- Twelve of these, end to end, make up the scrubbing brush of a pool robot: 480,000 a year.
- They slide onto a hexagonal tube, 34 mm across flats and 264 long, and are trapped between end flanges 46 across.
- Datum: the brush's axis. The pool floor lies 40.4 mm below it, and the wall ahead, where the tracks touch it, 40.4 mm in front.
- The brush must wipe both while the robot stands on its tracks, without lifting it.
- Housing behind and above: 45 mm from the axis.
- 92 rpm, either way; the whole brush may take 0.3 N m.
- Tile, liner or concrete, with chlorine and sand.
- Worn pieces are replaced by the owner.

To wipe without lifting the robot, the brush has to reach past floor and wall and give way there. That asks for thin fins in soft TPE.

- The ring is 84 mm across, so the fins press 1.6 mm into floor and wall, and still clear the housing by 3 mm.
- Ten fins, 1.2 mm thick at the tip and 1.6 mm at the root, stand about 20 mm free. They bend either way.
- The hexagonal bore drives the ring without a key or glue, and its wall is 2.5 mm at the flats.
- Each ring is 22 mm long, a twelfth of the tube. The fins stop 0.6 mm short of each end.
- The mould parts in the middle and the draft runs both ways, so a ring can go on either way round. It is fed through the tip of a fin.

CAD program (FreeCAD, mm):

```python
"""Brush ring."""

import math
import FreeCAD as App
import Part
from FreeCAD import Vector

LEAST_DRAFT = 0.6
BRUSH_R = 42
RING_L = 22
BRUSH_FINS = 10
FIN_T = 1.2
TUBE_AF = 34


def tan(degrees):
    return math.tan(math.radians(degrees))


def polar(radius, degrees):
    return (radius * math.cos(math.radians(degrees)), radius * math.sin(math.radians(degrees)))


def outline(corners, height, grow=0):
    """A closed wire at height through corners (u, v, radius), anticlockwise, moved outward by grow."""
    spots, arcs = [Vector(u, v, height) for u, v, _ in corners], []
    for k, (_, _, r) in enumerate(corners):
        a = (spots[k] - spots[k - 1]).normalize()
        b = (spots[(k + 1) % len(spots)] - spots[k]).normalize()
        turn = math.atan2(a.cross(b).z, a.dot(b))
        tip = spots[k] + Vector(a.y + b.y, -a.x - b.x, 0) * (grow / (1 + a.dot(b)))
        if r:
            r += grow
            reach = r * math.tan(turn / 2)
            middle = tip + (b - a).normalize() * (r / math.cos(turn / 2) - r)
            arcs.append((tip - a * reach, middle, tip + b * reach))
        else:
            arcs.append((tip,))
    edges = []
    for before, arc in zip(arcs[-1:] + arcs, arcs):
        edges.append(Part.LineSegment(before[-1], arc[0]).toShape())
        if len(arc) > 1:
            edges.append(Part.Arc(*arc).toShape())
    return Part.Wire(edges)


def prism(corners, start, end, draft):
    """The outline at start, drawn to end and narrowing by draft on its way."""
    sections = [outline(corners, start), outline(corners, end, -abs(end - start) * tan(draft))]
    return Part.makeLoft(sections, True, True)


def hexagon(flats, r):
    return [(*polar(flats / math.sqrt(3), 60 * k), r) for k in range(6)]


half = RING_L / 2
fin = [
    (TUBE_AF / 2 + 1, -FIN_T * 0.65, 0),
    (BRUSH_R, -FIN_T / 2, 0.5),
    (BRUSH_R, FIN_T / 2, 0.5),
    (TUBE_AF / 2 + 1, FIN_T * 0.65, 0),
]

solids = []
for way in (1, -1):
    solids.append(prism(hexagon(TUBE_AF + 5, 4), 0, way * half, LEAST_DRAFT))
    blade = prism(fin, 0, way * (half - 0.6), LEAST_DRAFT)
    for k in range(BRUSH_FINS):
        solids.append(blade.rotated(Vector(0, 0, 0), Vector(0, 0, 1), 360 * k / BRUSH_FINS))
ring = solids[0].multiFuse(solids[1:]).removeSplitter()

for way in (1, -1):
    ring = ring.cut(prism(hexagon(TUBE_AF, 0), 0, way * half, -LEAST_DRAFT))

result = ring.removeSplitter()
Part.show(result)
```
